The rear end of a servo motor carries a bearing, a resolver and the connectors. Distances run rearward from its joint with the barrel.

- Barrel: 115 mm square, seat 105 JS7 and 34.5 deep, O-ring 101 x 2, 3 mm dowel at 20, -54.
- Four M5 tie screws at ±45, ±45, headed here.
- Bearing: 47 x 14 mm from -21 to -7, free to slide, with a wave spring working at 2 mm behind it.
- Resolver stator: 52 x 26 mm from 1, turned to zero, then held by three M3 cleats on a 62 mm circle.
- Earth screw: M4.
- Connector plate: 80 x 60 mm, seated 56.5 above the axis, centred at 38; M3 screws at 72 x 48; 16 mm lead passages at ±21.5, 40.
- Cover: four M4 screws at ±35, ±50.5.
- End winding: bore 64 mm, ends at -6.6, a switch on it at -3.1; leads pass to the rear.
- IP65.
- 2,000 a year.

I make this a deep cup, die-cast in A380 and drawn from its rear end. The ribs, pads and lead windows then leave the die in their final shape, which repays it. The wall is 3.5 mm at the rim, with 0.55° of draft outside and 0.65° inside.

A 4.5 mm bulkhead carries one hub with the bearing seat in front and the resolver seat behind. Both are turned, to 47.02 and 52.02 mm. The resolver stands 0.5 mm proud of the face under the cleat screws, so the cleats clamp it firmly. The hub is a thick place in the casting, which I accept for the short path between the two seats.

Four ribs run along the cup. They take the cover screws from the rear, and the upper two also take the connector plate's screws from above, where the wall alone is too thin for a thread. Phase leads and sensor leads have separate windows. The spigot is 104.97 js7, and its groove squeezes the O-ring by 25%.

The part in CadQuery (millimetres):

```python
"""Rear shield."""

from math import cos, radians, sin, tan
import cadquery as cq

FRAME, CORNER_R = 115, 14
HALF = FRAME / 2
FRONT_L, HOUSING_L, LENGTH = 54, 168, 310
REAR_AT = FRONT_L + HOUSING_L
STOCK = 0.5
LEAD_IN = 0.5
PITCH = {3: 0.5, 4: 0.7, 5: 0.8, 6: 1, 12: 1}
CLEARANCE = {3: 3.4, 4: 4.5, 5: 5.5}  # ISO 273
SEAT_D = 105
SPIGOT_D = 104.97
SPIGOT_L = 6
SPIGOT_BORE = 97
RING_GROOVE_D = 102
RING_GROOVE_W = 2.7
RING_LAND = 1.5
TIE = 45
TIE_PAD = 10
DOWEL = (20, -54)
DOWEL_HOLE_L = 5.5
DOWEL_CLEAR_D = 3.3
REAR_BEARING, REAR_BEARING_AT = (20, 47, 14), 201  # 6204
FLOAT_FIT = 0.02
SPRING_ROOM = 2
SPRING_AT = REAR_BEARING_AT + REAR_BEARING[2]
COVER_T = 4
GASKET_GAP = 1.3
REAR_L = LENGTH - COVER_T - GASKET_GAP - REAR_AT
OUTER_DRAFT, INNER_DRAFT, RIM_W, BULKHEAD_T = 0.55, 0.65, 3.5, 4
RIM = FRAME - 2 * REAR_L * tan(radians(OUTER_DRAFT))
RIM_R = CORNER_R - (FRAME - RIM) / 2
RIB = (35, 50.5)
RIB_D = 7.5
COVER_THREAD_L = 8.5
REAR_HUB_D, REAR_HUB_BORE, RESOLVER_HUB_D = 55, 40, 59
RESOLVER = (15, 52, 26)
RESOLVER_AT = 223
CLEAT_AT = RESOLVER_AT + RESOLVER[2]
CLEAT_ANGLES = (0, 120, 240)
CLEAT_R = 31
HEEL_R = 35
HEEL_H = 0.5
CLEAT_THREAD_L = 7.5
EARTH_R = 32
EARTH_ANGLE = 310
EARTH_THREAD_L = 8
WINDOW_R, WINDOW_W, WINDOWS = 38.5, 12, ((40, 42), (145, 10))  # first angle and arc
PAD_W, PAD_L, PAD_T, PAD_R, PAD_AT, PAD_TOP = 80, 60, 7, 2, 260, 63.5
PAD_SEAT, PAD_MARGIN = PAD_TOP - PAD_T, 1
PAD_SCREW_PITCH, PAD_THREAD_L, LEAD_HOLE_D = (72, 48), 6, 16  # a 6 mm driver passes the sockets
SOCKET_X = 21.5
SOCKET_AT = 262


def polar(radius, angle):
    return radius * cos(radians(angle)), radius * sin(radians(angle))


def corners(x, y):
    return [(x, y), (-x, y), (-x, -y), (x, -y)]


PAD_SCREWS = corners(PAD_SCREW_PITCH[0] / 2, PAD_SCREW_PITCH[1] / 2)
LEAD_HOLES = [(side * SOCKET_X, SOCKET_AT - PAD_AT) for side in (-1, 1)]


def turned(points):
    """A polygon of (radius, z), revolved about the shaft's axis."""
    return cq.Workplane("XZ").polyline(points).close().revolve(360, (0, 0, 0), (0, 1, 0))


def rounded_rectangle(width, length, radius):
    return cq.Sketch().rect(width, length).vertices().fillet(radius).reset()


def drill_depth(size, thread_length):
    return thread_length + 2.5 * PITCH[size]


def tapped_hole(size, length):
    """A blind tapped hole from z = 0 down, with its tap drill."""
    core, deep = (size - PITCH[size]) / 2, drill_depth(size, length)
    return turned([(0, 0), (size / 2, 0), (size / 2, -length), (core, -length), (core, -deep), (0, -deep - core * tan(radians(20)))])


def dowel_hole(depth):
    """Drilled to that depth from z = 0 down."""
    r = DOWEL_CLEAR_D / 2
    return turned([(0, 0), (r, 0), (r, -depth), (0, -depth - r * tan(radians(20)))])


def spigot_profile(face, way):
    """A shield's spigot from its joint face to its tip, with the O-ring's groove, as (radius, z)."""
    r, root = SPIGOT_D / 2, RING_GROOVE_D / 2
    steps = [(r, 0), (r, RING_LAND), (root, RING_LAND), (root, RING_LAND + RING_GROOVE_W), (r, RING_LAND + RING_GROOVE_W), (r, SPIGOT_L - LEAD_IN), (r - LEAD_IN, SPIGOT_L)]
    return [(x, face + way * z) for x, z in steps]


def chamber_sketch(inset=0):
    """The rear shield's opening, with the four ribs that take the screws, drawn in by the draft's inset."""
    inside = RIM - 2 * RIM_W - 2 * inset
    x, y0, y1 = RIB[0] + 6, RIB[1] + 0.5, HALF
    rib_corners = cq.selectors.BoxSelector((-x, y0, -1), (x, y1, 1)) + cq.selectors.BoxSelector((-x, -y1, -1), (x, -y0, 1))
    return (
        rounded_rectangle(inside, inside, RIM_R - RIM_W - inset)
        .push(corners(RIB[0], RIB[1] + 5))
        .slot(10, RIB_D + 2 * inset, angle=90, mode="s")
        .reset()
        .vertices(rib_corners)
        .fillet(2 - inset)
        .reset()
    )


def window_outline(start, arc, width, z):
    """An arc-shaped slot with round ends, at that height."""
    inner, outer, middle, end = WINDOW_R - width / 2, WINDOW_R + width / 2, start + arc / 2, start + arc
    (x0, y0), (dx0, dy0) = polar(WINDOW_R, start), polar(width / 2, start - 90)
    (x1, y1), (dx1, dy1) = polar(WINDOW_R, end), polar(width / 2, end + 90)
    return (
        cq.Workplane("XY", origin=(0, 0, z))
        .moveTo(*polar(outer, start))
        .threePointArc(polar(outer, middle), polar(outer, end))
        .threePointArc((x1 + dx1, y1 + dy1), polar(inner, end))
        .threePointArc(polar(inner, middle), polar(inner, start))
        .threePointArc((x0 + dx0, y0 + dy0), polar(outer, start))
        .close()
        .val()
    )


def rear_shield_casting():
    """A deep cup, drawn from its rear end; the shaft hole is still solid."""
    face, tip, rim = -STOCK, -SPIGOT_L - STOCK, REAR_L + STOCK
    nose, hub_end = REAR_BEARING_AT - REAR_AT - STOCK, CLEAT_AT - REAR_AT + STOCK
    casting = (
        cq.Workplane("XY", origin=(0, 0, face))
        .placeSketch(rounded_rectangle(FRAME, FRAME, CORNER_R))
        .extrude(rim - face, taper=OUTER_DRAFT)
    )
    depth = rim - BULKHEAD_T
    floor = chamber_sketch(depth * tan(radians(INNER_DRAFT))).moved(cq.Location(cq.Vector(0, 0, -depth)))
    chamber = (
        cq.Workplane("XY", origin=(0, 0, rim))
        .placeSketch(chamber_sketch(), floor)
        .loft(ruled=True, combine=False)
        .faces("<Z")
        .edges()
        .fillet(0.8)
    )
    casting = casting.cut(chamber)
    # Spigot, bearing hub and resolver hub
    casting = casting.union(turned([(SPIGOT_BORE / 2 - 0.3, face), (SEAT_D / 2 + 0.6, face), (SEAT_D / 2 + 0.3, tip), (SPIGOT_BORE / 2, tip)]))
    casting = casting.union(turned([(0, nose), (REAR_HUB_D / 2, nose), (REAR_HUB_D / 2 + 0.5, face - 0.8), (REAR_HUB_D / 2 + 1.3, face), (RESOLVER_HUB_D / 2 + 1.3, BULKHEAD_T),
                                    (RESOLVER_HUB_D / 2 + 0.5, BULKHEAD_T + 0.8), (RESOLVER_HUB_D / 2, hub_end), (0, hub_end)]))
    boss_l = hub_end - BULKHEAD_T + 1
    cleat_boss = (
        cq.Workplane("XY", origin=(CLEAT_R + 0.5, 0, BULKHEAD_T - 1))
        .placeSketch(rounded_rectangle(14, 7.4, 3))
        .extrude(boss_l, taper=1.2)
    )
    for angle in CLEAT_ANGLES:
        casting = casting.union(cleat_boss.rotate((0, 0, 0), (0, 0, 1), angle))
    earth_boss = cq.Workplane("XY", origin=(*polar(EARTH_R, EARTH_ANGLE), BULKHEAD_T - 1)).circle(4.6).extrude(boss_l, taper=1.2)
    casting = casting.union(earth_boss)
    # Pads for the tie screws and windows for the leads
    pad_l = TIE_PAD - BULKHEAD_T + 1
    pads = (
        cq.Workplane("XY", origin=(0, 0, BULKHEAD_T - 1))
        .moveTo(RIB[0] + 3, TIE - 5.7)
        .lineTo(HALF - 3, TIE - 5.7)
        .lineTo(HALF - 3, TIE + 2)
        .lineTo(TIE + 2, HALF - 3)
        .lineTo(RIB[0], HALF - 3)
        .lineTo(RIB[0], TIE - 5.7 + 3)
        .tangentArcPoint((RIB[0] + 3, TIE - 5.7), relative=False)
        .close()
        .extrude(pad_l, taper=4)
        .mirror("XZ", union=True)
        .mirror("YZ", union=True)
    )
    dowel_pad = cq.Workplane("XY", origin=(DOWEL[0], DOWEL[1] + 1.5, BULKHEAD_T - 1)).circle(3.5).extrude(pad_l, taper=4)
    casting = casting.union(pads).union(dowel_pad)
    for points, radius in ((corners(TIE, TIE), 4), (corners(*RIB), 2.2)):
        cores = cq.Workplane("XY", origin=(0, 0, face)).pushPoints(points).circle(radius).extrude(TIE_PAD - BULKHEAD_T - face, taper=4)
        casting = casting.cut(cores)
    narrow = WINDOW_W - 2 * (BULKHEAD_T - face) * tan(radians(5))
    for start, arc in WINDOWS:
        sections = [window_outline(start, arc, WINDOW_W, BULKHEAD_T), window_outline(start, arc, narrow, face)]
        casting = casting.cut(cq.Workplane(obj=cq.Solid.makeLoft(sections, True)))
    return casting


def rear_bore_profile():
    """The seat in which the rear bearing floats, from the hub's nose backward."""
    seat, nose, floor = (REAR_BEARING[1] + FLOAT_FIT) / 2, REAR_BEARING_AT - REAR_AT, SPRING_AT + SPRING_ROOM - REAR_AT
    return [(seat + LEAD_IN, nose), (seat, nose + LEAD_IN), (seat, floor), (REAR_HUB_BORE / 2, floor), (REAR_HUB_BORE / 2, RESOLVER_AT - REAR_AT + 1)]


def resolver_seat_profile():
    seat, mouth = (RESOLVER[1] + FLOAT_FIT) / 2, CLEAT_AT - REAR_AT - HEEL_H
    return [(seat + LEAD_IN, mouth), (seat, mouth - LEAD_IN), (seat, RESOLVER_AT - REAR_AT)]


nose, heel = REAR_BEARING_AT - REAR_AT, CLEAT_AT - REAR_AT
shield = rear_shield_casting()
# Turned: joint face, spigot, seats, the heels of the cleats and the rim
shield = shield.cut(turned([(85, 0), *spigot_profile(0, -1), (45, -SPIGOT_L), (45, -10), (85, -10)]))
shield = shield.cut(turned([(0, nose - 1), (31, nose - 1), (31, nose), *rear_bore_profile(), (0, RESOLVER_AT - REAR_AT + 1)]))
shield = shield.cut(turned([(0, heel + 1), (40, heel + 1), (40, heel), (HEEL_R, heel), (HEEL_R, heel - HEEL_H), *resolver_seat_profile(), (0, RESOLVER_AT - REAR_AT)]))
shield = shield.cut(cq.Workplane("XY", origin=(0, 0, REAR_L)).circle(85).extrude(1))

earth = (*polar(EARTH_R, EARTH_ANGLE), heel - HEEL_H)
shield = shield.cut(cq.Workplane("XY", origin=earth).circle(7).extrude(2))
shield = shield.cut(tapped_hole(4, EARTH_THREAD_L).translate(earth))
for angle in CLEAT_ANGLES:
    shield = shield.cut(tapped_hole(3, CLEAT_THREAD_L).translate((*polar(CLEAT_R, angle), heel - HEEL_H)))
for x, y in corners(*RIB):
    shield = shield.cut(tapped_hole(4, COVER_THREAD_L).translate((x, y, REAR_L)))
shield = shield.cut(cq.Workplane("XY").pushPoints(corners(TIE, TIE)).circle(CLEARANCE[5] / 2).extrude(TIE_PAD))
shield = shield.cut(dowel_hole(DOWEL_HOLE_L).rotate((0, 0, 0), (1, 0, 0), 180).translate((*DOWEL, 0)))

# Seat of the connector plate
top = cq.Plane(origin=(0, PAD_SEAT, PAD_AT - REAR_AT), xDir=(-1, 0, 0), normal=(0, 1, 0))
seat = rounded_rectangle(PAD_W + 2 * PAD_MARGIN, PAD_L + 2 * PAD_MARGIN, PAD_R + PAD_MARGIN)
shield = shield.cut(cq.Workplane(top).placeSketch(seat).extrude(2))
shield = shield.cut(cq.Workplane(top).pushPoints(LEAD_HOLES).circle(LEAD_HOLE_D / 2).extrude(-12))
pad_hole = tapped_hole(3, PAD_THREAD_L).rotate((0, 0, 0), (1, 0, 0), -90)
for x, y in PAD_SCREWS:
    shield = shield.cut(pad_hole.translate((-x, PAD_SEAT, PAD_AT - REAR_AT + y)))

result = shield
```
